The first gear of a 299:1 servo gearbox sits on the motor's shaft. Heights are from the motor's front face.

- Shaft: Ø1.5, knurled, ending at 4.3 mm. The motor's boss rises to 1 mm.
- It drives a wheel of unhardened free-cutting steel: module 0.3, 51 teeth, profile shift −0.5, 20° pressure angle, from 2.9 to 3.8 mm, with 0.2 mm of end play.
- Centre distance 9.0 mm; reduction 5.67:1.
- Room around it: a bore of Ø4.1.
- 17,800 rpm free, 12 mN m at stall; greased for life.
- 50,000 a year, on a machine whose finest cutter is module 0.3.

The wheel and the ratio give 51 / 5.67 = 9 teeth. Nine plain teeth would be undercut, so the profile is shifted by +0.5. This matches the wheel's −0.5 and keeps the 9.0 mm centres. It also raises the root to Ø2.25, which leaves 0.4 mm of wall over the bore.

The tips are kept short, at 0.85 module, so that they don't run to a point. That makes the outside Ø3.51, clear of the Ø4.1 bore.

The tooth force at stall is only 0.012 / 0.00127 = 9.5 N, so brass C360 will do. It is hobbed quickly and beds in against the steel wheel.

The bore is 1.45, a press fit on the knurled shaft. The pinion is 2.2 mm long for a 0.9 mm wheel: this gives the press fit its grip and covers the wheel's end play.

The model, in build123d:

```python
"""Motor pinion. z = 0 is its lower end, 2.1 mm above the motor's front face."""

from math import acos, cos, pi, radians, sin, tan
from build123d import *

PRESSURE_ANGLE, ROOT_FILLET = 20, 0.35  # the fillet in modules
PINION = (0.85, 0.01)
MOTOR_PINION = (0.3, 9, 0.5, *PINION)
MOTOR_PINION_L = 2.2
MOTOR_PINION_BORE_D = 1.45


def polar(radius, angle):
    return radius * cos(angle), radius * sin(angle)


def tip_d(gear):
    module, teeth, shift, addendum, _ = gear
    return module * (teeth + 2 * shift + 2 * addendum)


def root_d(gear):
    module, teeth, shift, *_ = gear
    return module * (teeth + 2 * shift - 2.5)


def toothed(gear, thinner=0, topped=None):
    """Involute outline with a tooth on +x; topped cuts the tips to that diameter."""
    module, teeth, shift, _, thinning = gear
    pressure = radians(PRESSURE_ANGLE)
    base, root = module * teeth / 2 * cos(pressure), root_d(gear) / 2
    tip = (topped or tip_d(gear)) / 2
    thickness = module * (pi / 2 + 2 * shift * tan(pressure)) - thinning - thinner

    def half_angle(radius):
        roll = acos(min(base / radius, 1))
        return thickness / (module * teeth) + tan(pressure) - pressure - tan(roll) + roll

    def both_flanks(points):
        return points, [(x, -y) for x, y in points]

    foot = max(base, root + ROOT_FILLET * module)
    radii = [foot + (tip - foot) * (k / 4) ** 1.5 for k in range(5)]
    flanks = both_flanks([polar(r, half_angle(r)) for r in radii])
    toe_angle = half_angle(foot) + ROOT_FILLET * module / root
    toes = both_flanks([polar(root, toe_angle), polar(1, toe_angle - pi / 2), polar(root - module / 2, toe_angle)])
    with BuildSketch() as tooth:
        with BuildLine():
            for flank, (toe, heading, sunk) in zip(flanks, toes):
                Spline(flank)
                TangentArc(toe, flank[0], tangent=heading)
                Polyline(toe, sunk, (sunk[0], 0))
            RadiusArc(flanks[0][-1], flanks[1][-1], tip)
        make_face()
    with BuildSketch() as outline:
        Circle(root)
        with PolarLocations(0, teeth):
            add(tooth.sketch)
    return outline.sketch


with BuildPart() as part:
    with BuildSketch():
        add(toothed(MOTOR_PINION))
        Circle(MOTOR_PINION_BORE_D / 2, mode=Mode.SUBTRACT)
    extrude(amount=MOTOR_PINION_L)

result = part.part
```
